We need a pivot for the arms that carry a mower's floating cutting deck. Each arm is 4 mm thick, with a 5.2 mm eye, and swings through about 32° against a fixed plastic cheek beside it. The cheek is up to 4 mm thick and has a 4.94 mm hole.

Measured inward from the seat under the pin's head, the arm lies between 0.3 and 4.3 mm, and the cheek's far side is at most 8.8 mm away. All turning should happen in the arm's eye and none in the cheek, or the deck will get loose. The pin may not work its way out over the years.

A stump puts 70 N across the arm. The place is wet, full of clippings, and never oiled. With eight in each mower, the yearly need is 240,000.

At 240,000 a year the pin should come from wire without turning. It is headed in one blow: the 8 mm head, 1.5 mm high, takes less than one diameter of wire length. Stainless 304 keeps a smooth running surface in wet grass.

The shank is 5 mm. In the cheek's 4.94 mm hole it is a press fit and stands still; in the arm's 5.2 mm eye it runs free. So only one of the two holes can wear.

The arm pulls about 3 mm outside the cheek. 70 N x 3 mm = 210 N mm, which is 17 MPa in a 5 mm round, so the pin can stand out from one cheek without support at its head.

A groove, 4 mm across and 0.75 mm wide, is rolled in 9 mm below the head, just past the cheek. A standard E-clip in it, 0.7 mm thick, holds the pin if the press fit ever relaxes. The tip is chamfered, to start straight in the hole.

The part in CadQuery (millimetres):

```python
"""Link pin."""

import cadquery as cq

PIN_D = 5
PIN_GROOVE = (4, -9.75, -9)


def turned(*profile):
    """A solid of revolution about Z from (radius, z) corners."""
    return cq.Workplane("XZ").polyline(profile).close().revolve(360, (0, 0, 0), (0, 1, 0))


def groove(r, root, z0, z1):
    return [(r, z0), (root / 2, z0), (root / 2, z1), (r, z1)]


def link_pin_blank():
    return [(0, -11.3), (PIN_D / 2 - 0.4, -11.3), (PIN_D / 2, -10.9), (PIN_D / 2, 0), (4, 0), (4, 1.1), (3.6, 1.5), (0, 1.5)]


pin = turned(*link_pin_blank()).cut(turned(*groove(PIN_D, *PIN_GROOVE)))

result = pin
```
